Two of a prosthetic hand's gearmotors lie flat in pockets of their own, and each needs something to hold it down: 40 pieces a year. From the gearbox's output face, with z along the shaft, x out of the pocket and y across, the gearbox reaches back to z = -9 with its top at x = 5. An 8 mm square bearing block fills z = 11.4 to 17.4, with its top at x = 4, in a slot 8.2 mm wide. Between them turns a spool of 12.4 mm diameter, which stands above the pocket's rim at x = 5.25. There is one fixing point, an M2 thread at y = 9.8, z = -3, in a round recess 6.6 mm wide with its floor at x = 3. As the spool winds in, the motor's reaction of 0.22 N m can lift the edge of the 12 mm wide gearbox on the screw's side with 18 N.

With a single screw off to one side, the piece must be kept from turning by its own shape. That needs steps on the underside, so it is printed in sintered PA12.

The plate is 15.6 by 26.4 mm and 1.8 mm thick, and lies on the pocket's rim. That leaves 0.25 mm over the gearbox, which floats to line up with the spool. At the far end a 7.8 mm wide block reaches down into the bearing's slot to 0.1 mm above the bearing. It holds the bearing in, and its sides against the slot stop the strap from swinging round the screw.

The spool stands 0.95 mm above the rim, so the plate has an 8.4 mm wide window there. At rim height the spool is 6.6 mm wide and clears it by 0.9 mm a side.

At the screw, a 6.4 mm boss drops into the recess. The head is sunk to x = 5 over 2 mm of nylon, and ends level with the plate.

The model, in CadQuery:

```python
"""Motor strap. It keeps a gearbox that lies flat, and its spool's bearing, in their pockets; the block in the bearing's slot clocks it. Origin: the shaft's middle, in the gearbox's output face."""

import cadquery as cq

PLAY = 0.3  # between printed faces that move past each other
FIT = 0.1  # a side, round what is slipped or glued into a printed pocket
SCREW_HOLE = 2.4
SCREW_SINK = 4.4
POST_D = 6.4
COVER_LUG = 2
MOTOR_H = 10
GEARBOX = 9
MOTOR_FLOAT = 0.25
CUP = (4.2, 10.3)
CUP_FLOOR = 1
DRUM = (12.9, 15.9)
SPOOL_END = 17.4
KEEPER_W = 8
STRAP_T, STRAP_HALF, STRAP_SCREW, STRAP_SEAT = 1.8, 7.8, (9.8, -3), 5  # its screw lies beside the gearbox
CUP_END = CUP[1] + CUP_FLOOR


def block(xs, ys, zs):
    """A box between pairs of x, y and z."""
    low = (min(xs), min(ys), min(zs))
    size = (max(xs) - low[0], max(ys) - low[1], max(zs) - low[2])
    return cq.Workplane("XY", origin=low).box(*size, centered=False)


under = MOTOR_H / 2 + MOTOR_FLOAT
top = under + STRAP_T

strap = (
    cq.Workplane("YZ", origin=(under, 0, 0))
    .center(0, (SPOOL_END - GEARBOX) / 2)
    .rect(2 * STRAP_HALF, SPOOL_END + GEARBOX)
    .extrude(STRAP_T)
    .edges("|X")
    .fillet(2)
)
post = (
    cq.Workplane("YZ", origin=(STRAP_SEAT - COVER_LUG, 0, 0))
    .pushPoints([STRAP_SCREW])
    .circle(POST_D / 2)
    .extrude(top - (STRAP_SEAT - COVER_LUG))
)
strap = (
    strap.union(post)
    .union(block((KEEPER_W / 2 + FIT, under), (FIT - KEEPER_W / 2, KEEPER_W / 2 - FIT), (DRUM[0], SPOOL_END)))
    .cut(block((0, 20), (-KEEPER_W / 2 - 0.2, KEEPER_W / 2 + 0.2), (0, CUP_END + PLAY)))
    .copyWorkplane(cq.Workplane("YZ", origin=(top, 0, 0)))
    .pushPoints([STRAP_SCREW])
    .cboreHole(SCREW_HOLE, SCREW_SINK, top - STRAP_SEAT)
)

result = strap
```
